At the rear of a servo motor, a resolver and its circuit board, both 76 mm across, need a housing that keeps out oil mist at about 100 °C. It sits between a rear plate, whose face is the datum, and an end cap 32 mm behind it; each enters it with a 77.96 mm spigot, 6 mm long, carrying an O-ring. Four M4 screws on an 86 mm circle run through from cap to plate, and nuts on the plate reach in to radius 51 mm. A connector base, 26 mm square with four M2.5 screws on a 19.8 mm square and a 14 mm cable opening, mounts on the side, 40° round from one of the M4 screws. Make it for 300 motors a year.

Both ends need the same 78 H7 bore for the O-rings, so a plain ring does the job: 6061 tube, bored through, parted at 32 mm and painted. A 1 mm chamfer at each end leads the O-rings in.

The outside is 96 mm, 3 mm inside the nuts on the plate. The 9 mm wall holds the four 4.5 mm through holes, with 1.75 mm left toward the bore, and 0.75 mm at the end chamfers.

For the connector I mill a flat at radius 46 mm. It is 27.4 mm wide, just enough for the 26 mm base and its seal. The 14 mm opening is centred 17.5 mm from the front, which puts it between the two spigots. The M2.5 threads are 5.3 mm deep, and their drilled holes stop more than 1 mm short of the bore, so they cannot leak.

The part in build123d (millimetres):

```python
"""Encoder cover. A ring round the resolver and its board, with a flat for the feedback socket toward +Y."""

import math
from build123d import *

EDGE, LEAD_IN = 0.5, 1
PITCH = {2.5: 0.45, 3: 0.5, 4: 0.7, 5: 0.8, 6: 1, 12: 1.75, 16: 1.5}
TAP_DRILL = {2.5: 2.05, 3: 2.5, 4: 3.3, 5: 4.2, 6: 5, 12: 10.2, 16: 14.5}
CLEAR = {2.5: 2.9, 3: 3.4, 4: 4.5, 5: 5.5, 6: 6.6, 8: 9}
COVER_D = 96
COVER_L = 32
COVER_BORE = 78
COVER_PCD = 86
FEEDBACK_ANGLE = 50
FEEDBACK_Z = 17.5
FEEDBACK_FLAT_R = 46
BASE_HOLES = 19.8
FEEDBACK_HOLE = 14


def contour(*corners):
    """A turned contour through (diameter, z) corners. A third figure breaks the corner: a chamfer if positive, a radius if negative.
    Gives (diameter, z, radius of the arc that ends there); the radius is positive if the arc turns left in the r-z plane."""
    nodes = []
    for k, (d, z, *size) in enumerate(corners):
        if not size:
            nodes.append((d, z, 0))
            continue
        here = Vector(d / 2, z)
        back, on = ((Vector(corners[k + i][0] / 2, corners[k + i][1]) - here).normalized() * abs(size[0]) for i in (-1, 1))
        arc = 0 if size[0] > 0 else math.copysign(size[0], on.cross(back).Z)
        nodes += [(2 * (here + back).X, (here + back).Y, 0), (2 * (here + on).X, (here + on).Y, arc)]
    return nodes


def wall(outside, inside):
    """Outer and inner contour of a turned piece, each front to rear; the ends may be broken like any corner."""
    outer = contour((0, outside[0][1]), *outside, (0, outside[-1][1]))[1:-1]
    inner = contour((1000, inside[0][1]), *inside, (1000, inside[-1][1]))[1:-1]
    return outer, inner


def half_section(outer, inner):
    """The section to revolve about Z."""
    with BuildSketch(Plane.XZ, mode=Mode.PRIVATE) as section:
        with BuildLine():
            for nodes in (outer, inner):
                for (d0, z0, _), (d1, z1, arc) in zip(nodes, nodes[1:]):
                    if arc:
                        RadiusArc((d0 / 2, z0), (d1 / 2, z1), -arc)
                    else:
                        Line((d0 / 2, z0), (d1 / 2, z1))
            for end in (0, -1):
                Line((outer[end][0] / 2, outer[end][1]), (inner[end][0] / 2, inner[end][1]))
        make_face()
    return section.sketch


def polar(r, angle):
    return r * math.cos(math.radians(angle)), r * math.sin(math.radians(angle))


def bolt_circle(pcd, count, start=0):
    return [polar(pcd / 2, start + 360 * k / count) for k in range(count)]


def facing(z, way):
    """A work plane at z with the piece's own X and Y, for holes from the front (-1) or from the rear (1)."""
    return lambda spots: [Location((x, y, z), (0 if way > 0 else 180, 0, 0)) for x, y in spots]


def radial(r, angle, z):
    """A place on a round piece, its Z pointing outward and its X along the piece."""
    return Location(Plane((*polar(r, angle), z), x_dir=(0, 0, 1), z_dir=(*polar(1, angle), 0)))


def drill_depth(size, depth):
    """Blind holes are drilled three pitches deeper than their thread."""
    return depth + 3 * PITCH[size]


def tapped(places, size, depth):
    with Locations(*places):
        for d, deep in ((size, depth), (TAP_DRILL[size], drill_depth(size, depth))):
            Cylinder(d / 2, deep, align=(Align.CENTER, Align.CENTER, Align.MAX), mode=Mode.SUBTRACT)


def bored(places, d, depth):
    with Locations(*places):
        Cylinder(d / 2, depth, align=(Align.CENTER, Align.CENTER, Align.MAX), mode=Mode.SUBTRACT)


BASE_SPOTS = [(x * BASE_HOLES / 2, y * BASE_HOLES / 2) for x, y in ((1, 1), (-1, 1), (-1, -1), (1, -1))]
THREAD_DEPTH = {"rim": 12, "retainer": 13, "tie": 13, "cap": 10, "coupling": 10, "nut": 15, "cover": 10, "spacer": 7.5, "base": 5.3}
COVER_WALL = wall([(COVER_D, 0, EDGE), (COVER_D, COVER_L, EDGE)], [(COVER_BORE, 0, LEAD_IN), (COVER_BORE, COVER_L, LEAD_IN)])
COVER_HOLES = bolt_circle(COVER_PCD, 4, 90 - FEEDBACK_ANGLE)

with BuildPart() as cover:
    revolve(half_section(*COVER_WALL), Axis.Z)
    split(bisect_by=Plane.XZ.offset(-FEEDBACK_FLAT_R), keep=Keep.TOP)
    bored(facing(0, -1)(COVER_HOLES), CLEAR[4], COVER_L)
    flat = radial(FEEDBACK_FLAT_R, 90, FEEDBACK_Z)
    bored([flat], FEEDBACK_HOLE, COVER_D / 4)
    tapped([flat * Pos(*spot) for spot in BASE_SPOTS], 2.5, THREAD_DEPTH["base"])

result = cover.part
```
